When the last stage of a telescopic lance is run out, something has to stop it and keep it straight in the tube around it. That is this ring's job. It sits on a carbon tube 14 mm outside and travels inside a 16 mm bore. Measured from the tube's rear end, its front face must be at 172 mm, where it sets the stroke of 1360 mm. There it meets the end of a nylon collet that spans 14 to 16.2 mm in diameter and belongs to the stage's twist lock. The 16 mm bore ends 12 mm short of the collet; a guide bored to 16.2 mm fills the rest.

A piston on the same tube, reaching to 20 mm from the rear end, is the second support. With the nozzle blocked, 12 bar in the 16 mm bore pushes the stage against the stop with 241 N. Fine powder can get in when the lance is taken apart. 100 a year.

The gap between the tubes leaves little choice across: 15.8 mm outside for 0.1 mm of play all round, and a 14.1 mm bore for the glue. The wall is 0.85 mm. Pressed on its end with 241 N, it sees 241 / 40 = 6 MPa. The broken edges leave only 21.1 mm² of flat to meet the collet, so there it is 241 / 21.1 = 11.4 MPa, which the nylon bears too.

The length is mine to choose. At 20 mm the ring still has 8 mm in the 16 mm bore when it meets the collet. It can't tilt and jam, and it has 880 mm² of glue, so the stop load at rest is only 0.27 MPa. Its rear face is then 132 mm from the piston, a long base for a thin tube that sticks far out.

The ring is no buffer for a stage that the gas shoots out. Over the full stroke 241 N can put in up to 241 x 1.36 = 328 J, and I don't count on the glue to stop that. The twist lock must be tight before the valve is opened, with nobody in front of the lance.

I turn it from brass bar, which slides on the carbon bore without rusting. Both ends have their edges broken by 0.2 mm, so that they don't scrape the bore or cut into the collet.

CAD program (CadQuery, mm):

```python
"""Inner slide ring. z = 0 is its rear face, 152 mm from the tube's rear end; +Z points forward."""

import cadquery as cq

BOND = 0.1  # a bonded or clamped socket is this much over its tube
STAGE_D = (22, 18, 14)
STAGE_WALL = 1
SLIDE_RING_L = 20
SLIDE_PLAY = 0.2


def spin(profile):
    """Revolves a half section of (radius, place along the axis)."""
    return cq.Workplane("XZ").polyline(profile).close().revolve(360, (0, 0, 0), (0, 1, 0))


def sleeve(d, bore, start, end, lead=0.3):
    """The half section of a plain ring with broken edges."""
    r, b = d / 2, bore / 2
    return [(b + lead, start), (r - lead, start), (r, start + lead), (r, end - lead), (r - lead, end), (b + lead, end), (b, end - lead), (b, start + lead)]


def stage_bore(k):
    return STAGE_D[k] - 2 * STAGE_WALL


def slide_ring_section(k):
    return sleeve(stage_bore(k - 1) - SLIDE_PLAY, STAGE_D[k] + BOND, 0, SLIDE_RING_L, 0.2)


result = spin(slide_ring_section(2))
```
